Next to the motor of a burner actuator runs a compound gear, at 100 rpm the fastest after the rotor, and it should be quiet. A 12-tooth, module 0.5 steel pinion, 14.25 mm away at z=104.5 to 110, drives it at 3.75 to 1. It drives a 40-tooth, module 0.6 polyamide wheel, 15.6 mm away at z=109 to 115, at 3.33 to 1. To free the damper, that wheel is lifted clear toward higher z, and it must drop back into mesh by itself. For this, the lower 0.7 mm of its teeth tapers to ridges. The gear turns on a fixed 2.46 mm pin, between a steel plate at z=104 and a shoulder at z=115.3. Pinions here have a profile shift of +0.3, wheels -0.3. A stalled motor loads the two meshes with 12 and 33 N, at up to 60 °C. Volume is 20,000 a year.

With 33 N at most, plastic will do, and it runs quietly against the steel pinion. Acetal slides well on steel and is unlike the polyamide it drives. In a stall the pinion's root sees 33 / (4.6 x 0.6 x 0.33) = 36 MPa. That is acceptable for acetal in the short term, but a long stall at 60 °C has to be tested.

The wheel has 45 teeth, 4 mm wide, and the pinion 12. The pinion's upper 0.7 mm tapers to ridges, so that the returning wheel slips into the gaps and doesn't land tooth on tooth.

Below the wheel a 6 mm hub stands out by 0.5 mm. Only this small ring rubs on the plate, and the teeth stay clear. Between hub and toothed rim the wheel is hollowed to a 2 mm web, which evens the shrinkage and keeps the rim round. The 2.5 mm bore leaves 1.8 mm of wall under the pinion's teeth.

The model, in FreeCAD:

```python
"""First gear."""

from math import acos, cos, degrees, pi, radians, sin, tan

import FreeCAD as App
import Part
from FreeCAD import Vector

STAGES = [(0.5, 12, 45), (0.6, 12, 40), (0.6, 12, 45), (0.8, 12, 48), (1.0, 12, 48)]
SHIFT, BACKLASH = 0.3, [0.1, 0.15, 0.1, 0.12, 0.12]  # profile shift of the pinions; backlash of each pair
WHEEL_Z = [(104.5, 108.5), (109, 115), (122, 127), (128, 134), (117.5, 127)]
PINION_Z = [(104.5, 110), (108.5, 115), (115, 127), (127, 134), (116, 128)]
POINT, POINT_LAND = 0.7, 0.1  # the teeth that slide into mesh are pointed at the ends that meet
DECK = 104
FAST_AXLE_D = 2.5
GEAR_LEAD = 0.3
FIRST_WEB = 2


def polar(radius, angle):
    return Vector(radius * cos(radians(angle)), radius * sin(radians(angle)), 0)


def teeth(stage, wheel, pointed=False):
    """The involute outline of a stage's pinion or wheel, 20 degrees, one tooth on +x; pointed: the ridges in which such teeth end."""
    module, count, shift = STAGES[stage][0], STAGES[stage][1 + wheel], -SHIFT if wheel else SHIFT
    pitch, pressure = module * count / 2, radians(20)
    base, tip, root = pitch * cos(pressure), pitch + module * (shift + (0.5 if pointed else 1)), pitch - module * (1.25 - shift)
    foot = root + 0.25 * module
    start = max(base, foot)

    def half(r):
        if pointed:
            return degrees(POINT_LAND / 2 / r)
        roll = acos(min(base / r, 1))
        return degrees((pi / 2 + 2 * shift * tan(pressure) - BACKLASH[stage] / module / 2) / count + tan(pressure) - pressure - tan(roll) + roll)

    def flank(a, side):
        edges = []
        if start > foot:
            angle = a + side * half(start)
            edges.append(Part.LineSegment(polar(foot, angle), polar(start, angle)).toShape())
        curve = Part.BSplineCurve()
        curve.interpolate([polar(r, a + side * half(r)) for r in radii])
        edges.append(curve.toShape())
        return edges

    radii = [start + (tip - start) * f for f in (0, 0.1, 0.35, 0.65, 1)]
    edges = []
    for k in range(count):
        a, b = 360 * k / count, 360 * (k + 1) / count
        edges += flank(a, -1)
        edges.append(Part.Arc(polar(tip, a - half(tip)), polar(tip, a), polar(tip, a + half(tip))).toShape())
        edges += flank(a, 1)[::-1]
        edges.append(Part.Arc(polar(foot, a + half(start)), polar(root, (a + b) / 2), polar(foot, b - half(start))).toShape())
    return Part.Wire(edges)


def toothed(outline, z0, z1):
    return Part.Face(outline.translated(Vector(0, 0, z0))).extrude(Vector(0, 0, z1 - z0))


# The wheel of the first stage with the pinion of the next
z0, z1 = WHEEL_Z[0]
wheel = toothed(teeth(0, True), z0, z1)

foot, top = PINION_Z[1]
full = top - POINT
outline = teeth(1, False)
pinion = toothed(outline, foot, full)
points = Part.makeLoft([
    outline.translated(Vector(0, 0, full)),
    teeth(1, False, True).translated(Vector(0, 0, top)),
], True, True)

# The moulded first one has a hub and a thin web
hub = Part.makeCylinder(3, z0 - DECK, Vector(0, 0, DECK))
gear = wheel.multiFuse([pinion, points, hub]).removeSplitter()

depth = z1 - FIRST_WEB - z0
recess = Part.makeCone(9, 8.9, depth, Vector(0, 0, z0)).cut(Part.makeCone(3, 3.1, depth, Vector(0, 0, z0)))
gear = gear.cut(recess)

# A bore with a lead-in at each end
r = FAST_AXLE_D / 2
gear = gear.cut(Part.makeCylinder(r, top - DECK, Vector(0, 0, DECK)))
gear = gear.cut(Part.makeCone(r + GEAR_LEAD, r, GEAR_LEAD, Vector(0, 0, DECK)))
gear = gear.cut(Part.makeCone(r, r + GEAR_LEAD, GEAR_LEAD, Vector(0, 0, top - GEAR_LEAD)))

result = gear
Part.show(result)
```
